This plate carries everything on a small four-rotor camera aircraft. Datum: plate centre, x rearward, y right, top face z = 0.

- Motors at (±46, ±64): four M2 screws on a 12 mm circle; the 4 mm shaft clip must stay reachable from below.
- Pillars at (±45.5, ±13), M3.
- Circuit boards: M3 on a 20 mm square about (-19.5, 0). Heat pads cover |y| = 8.5 to 17, from x = -39 to 0.
- Duct posts at (±72.3, ±100.5) and (0, ±64), 2.2 mm screws. The corner posts have 7.6 mm wide, round-ended pockets pointing at the centre.
- A video unit, 44 × 14.4 × 37.8 mm, stands at (25.5, 0) on 0.5 mm tape. The lower edges of its ends are rounded 2 mm, those of its sides chamfered 0.8 mm. A 1.8 mm strap passes over it, below z = 40. Its cradle takes a 2.2 mm screw at (5.5, -10.5).
- A 2.5 mm cable tie holds a 10 mm capacitor at (14, 15).
- Loads: 60 N upward at one corner post; 25 W of heat.
- The floor is at z = -6; screw heads need 2 mm.
- Light; 120 a year.

The plate must be stiff, light and a good heat conductor, so I rout it from 3 mm aluminium 7075-T6 sheet. At 120 a year a blanking die would not pay.

The corner load sets the thickness. Clear of its root blend an arm is 11.7 mm wide, 87 mm from the post: 60 × 87 / (11.7 × 3² / 6) = 297 MPa, against a yield near 480 MPa. At 2 mm it would be 670 MPa.

Each arm tapers from 15 mm at the centre to 8 mm at an 18 mm motor pad, as the moment falls. The tips are 7 mm wide, 0.3 mm clear of the pockets on each side. Struts of 3.5 mm join front and rear arms and carry the middle posts.

Unit, tape and strap add up to 40.1 mm in a 40 mm space, so a recess 0.8 mm deep gives 0.7 mm of clearance. Two windows between the heat pads' strips save mass. Two slots take the capacitor's tie.

CAD program (build123d, mm):

```python
"""Bottom plate. Its underside is at z = 0 here, so the brief's datum, the top face, is at z = 3."""

import math
from build123d import *

MOTOR_X, MOTOR_Y = 46, 64
STANDOFF_X, STANDOFF_Y = 45.5, 13
PLATE_Z = 3
PLATE_T = 3
DECK = PLATE_Z + PLATE_T
DIAGONAL = math.degrees(math.atan2(MOTOR_Y, MOTOR_X))
MOTOR_R = math.hypot(MOTOR_X, MOTOR_Y)
CORNERS = [(-1, -1), (1, -1), (1, 1), (-1, 1)]  # front left, rear left, rear right, front right
M2_CLEAR, M3_CLEAR, POST_CLEAR = 2.2, 3.2, 2.4
BODY_L, BODY_W, BODY_R = 99, 34, 4
ARM_ROOT_W, ARM_W, TIP_W, STRUT_W = 15, 8, 7, 3.5
MOTOR_PAD_D, NODE_D = 18, 7
ARM_BLEND = 6
CROTCH_R = 3
STRUT_BLEND = 2
CLIP_HOLE_D = 5.5
BELLY_WINDOWS = [(-19.5, 13, 17), (-39.5, 11, 15)]  # x, length, width
RECESS_L, RECESS_W, RECESS_R, RECESS_DEPTH = 43.5, 14.4, 1.5, 0.8  # lowers the video unit, so that the strap passes over it
POST_R = 45
TIE_T = 0.8
BOLT_CIRCLE = 12
STACK_X = -19.5
STACK_PITCH = 20
CAP_D = 10
CAP_Y = 15
CAP_TIE_X, CAP_SLOT = 14, (2.4, 2.2)
VIDEO_X = 25.5
CRADLE_SCREW = (5.5, -10.5)


def polar(radius, angle):
    return radius * math.cos(math.radians(angle)), radius * math.sin(math.radians(angle))


def four(x, y):
    return [(sx * x, sy * y) for sx, sy in CORNERS]


def heading(sx, sy):
    """The direction of the arm in that corner."""
    return math.degrees(math.atan2(sy * MOTOR_Y, sx * MOTOR_X))


MOTORS = four(MOTOR_X, MOTOR_Y)
STANDOFFS = four(STANDOFF_X, STANDOFF_Y)
STACK = four(STACK_PITCH / 2, STACK_PITCH / 2)
STACK_HOLES = [(STACK_X + x, y) for x, y in STACK]
POSTS = four(*polar(MOTOR_R + POST_R, DIAGONAL))
MID_POSTS = [(0, -MOTOR_Y), (0, MOTOR_Y)]
MOTOR_BOLTS = [polar(BOLT_CIRCLE / 2, 45 + 90 * k) for k in range(4)]
MOTOR_PLACES = [Location((x, y, DECK), (0, 0, heading(*corner))) for (x, y), corner in zip(MOTORS, CORNERS)]
MOTOR_HOLES = [tuple((place * Pos(x, y)).position)[:2] for place in MOTOR_PLACES for x, y in MOTOR_BOLTS]
CAP_SLOTS = [(CAP_TIE_X, CAP_Y + side * (CAP_D + TIE_T) / 2) for side in (-1, 1)]


def bottom_plate_outline():
    with BuildSketch() as plate:
        RectangleRounded(BODY_L, BODY_W, BODY_R)
        with Locations(*[Rot(0, 0, heading(*corner)) for corner in CORNERS]):
            Polygon((0, -ARM_ROOT_W / 2), (MOTOR_R, -ARM_W / 2), (MOTOR_R, ARM_W / 2), (0, ARM_ROOT_W / 2), align=None)
        fillet([v for v in plate.vertices() if abs(abs(v.Y) - BODY_W / 2) < 0.01 and abs(v.X) < BODY_L / 4], ARM_BLEND)
        with Locations(*MID_POSTS):
            Rectangle(2 * MOTOR_X, STRUT_W)
        fillet([v for v in plate.vertices() if abs(abs(v.Y) - MOTOR_Y + STRUT_W / 2) < 0.01 and abs(v.X) < MOTOR_X], CROTCH_R)
        with Locations(*[Location(at, heading(*corner)) for at, corner in zip(MOTORS, CORNERS)]):
            Circle(MOTOR_PAD_D / 2)
            with Locations((POST_R / 2, 0)):
                SlotCenterToCenter(POST_R, TIP_W)
        with Locations(*MID_POSTS):
            Circle(NODE_D / 2)
        rims = [(centre, MOTOR_PAD_D / 2) for centre in MOTORS] + [(centre, NODE_D / 2) for centre in MID_POSTS]
        ends = plate.edges().filter_by(GeomType.LINE).vertices()
        fillet([v for v in ends if any(abs(math.dist((v.X, v.Y), centre) - r) < 0.01 for centre, r in rims)], STRUT_BLEND)
        for x, length, width in BELLY_WINDOWS:
            with Locations((x, 0)):
                RectangleRounded(length, width, STRUT_BLEND, mode=Mode.SUBTRACT)
        with Locations(*CAP_SLOTS):  # for the capacitor's tie
            SlotCenterToCenter(*CAP_SLOT, mode=Mode.SUBTRACT)
    return plate.sketch


BOTTOM_HOLES = {M2_CLEAR: MOTOR_HOLES, POST_CLEAR: POSTS + MID_POSTS + [CRADLE_SCREW], M3_CLEAR: STANDOFFS + STACK_HOLES, CLIP_HOLE_D: MOTORS}


def recess_outline():
    with BuildSketch() as recess:
        with Locations((VIDEO_X, 0)):
            RectangleRounded(RECESS_L, RECESS_W, RECESS_R)
    return recess.sketch


outline, recess = bottom_plate_outline(), recess_outline()
with BuildPart() as plate:
    extrude(outline, PLATE_T)
    for d, places in BOTTOM_HOLES.items():
        with Locations(*places):
            Hole(d / 2)
    with BuildSketch(Plane.XY.offset(PLATE_T)):
        add(recess)
    extrude(amount=-RECESS_DEPTH, mode=Mode.SUBTRACT)

result = plate.part
```
